The right sill runs along the lower edge of a glass lifter's welded chassis. It carries the bracket of a fold-out support leg. 200 a year.

Datum: floor under the front axle; x to the rear, y to the right, z up.

- It joins a cross tube whose rear face is at x = 335 to a bulkhead whose front face is at x = 1,110. The cross tube stands from z = 59 to 149 and has 12 mm corners; the bulkhead and the main plate reach down only to z = 104.
- It fills the space between the main plate (face at y = 242) and the side frame (face at y = 292). Keep within z = 50 to 160.
- The leg's bracket is held by four M12 bolts from outside, at x = 417 and 493, z = 107 and 133.
- The bolts end in a tapped plate, 104 × 50 × 15, centred at x = 455, z = 120. It lies against the inside of the sill's outer wall and must be welded there from outside.
- Swung out, the leg pushes up with 2.2 kN, 700 mm outside the sill.

The leg pushes 725 mm from the sill's middle and twists it with 2.2 × 0.725 = 1.6 kN·m, so I want a closed section that also fills the 50 mm space. Stock 100 × 50 × 5 tube in S355 does both. Its shear stress is 1.6 kN·m / (2 × 45 × 95 × 5 mm³) = 37 MPa, before counting the help of the main plate beside it.

The tube is sawn square to 775 mm, the distance between cross tube and bulkhead, and welded at both ends. It stands from z = 55 to 155, so neither end is held all round: the cross tube's flat face meets only the side walls, from z = 71 to 137, and the rear end stays open below z = 104. The twist therefore needs the main plate too. The sill is welded to it along the sill's top and along the plate's lower edge, about 45 mm apart. Over the 104 mm of the tapped plate alone, with a 4 mm throat, these welds see 1.6 kN·m / (45 × 104 × 4 mm³) = 85 MPa, which S355 bears well.

Only the outer wall is drilled. Four 13.5 mm holes pass the M12 bolts. A 14 mm hole in their middle lets the tapped plate be plug-welded from outside, once it has been slid in from the open end. The plate ends at z = 145, just where the tube's nominal inner corner radius begins. EN 10219 lets the outer corner grow to 12 mm, and the radius then begins at z = 143, so the plate's upper edge needs a 3 mm chamfer to lie flat on the wall.

CAD program (CadQuery, mm):

```python
"""Right sill. x is the brief's; y and z are measured from the tube's axis, which lies at the brief's y = 267, z = 105."""

import cadquery as cq

CLEAR = {3: 3.2, 4: 4.5, 5: 5.5, 6: 6.6, 8: 9, 10: 11, 12: 13.5, 16: 17.5}
BULKHEAD_X = 1110
POCKET_X = 290
POCKET = 90
FLOOR_X = POCKET_X + POCKET / 2
SILL, SILL_Z = (50, 100, 5), 105
LEG_X = 455
LEG_BRACKET_BOLTS = [(x, z) for x in (-38, 38) for z in (107, 133)]
SILL_NUT_Z = 120
PLUG_WELD = 14


def tube(w, h, wall, start, end):
    """EN 10219 hollow section, whose corner radius is twice the wall."""
    plane = cq.Workplane("YZ", origin=(start, 0, 0))
    outer = plane.rect(w, h).extrude(end - start).edges("|X").fillet(2 * wall)
    bore = plane.rect(w - 2 * wall, h - 2 * wall).extrude(end - start).edges("|X").fillet(wall)
    return outer.cut(bore)


outer_wall = cq.Workplane("XZ", origin=(LEG_X, SILL[0] / 2, -SILL_Z))

result = (
    tube(*SILL, FLOOR_X, BULKHEAD_X)
    .cut(outer_wall.pushPoints(LEG_BRACKET_BOLTS).circle(CLEAR[12] / 2).extrude(SILL[2]))
    .cut(outer_wall.center(0, SILL_NUT_Z).circle(PLUG_WELD / 2).extrude(SILL[2]))
)
```
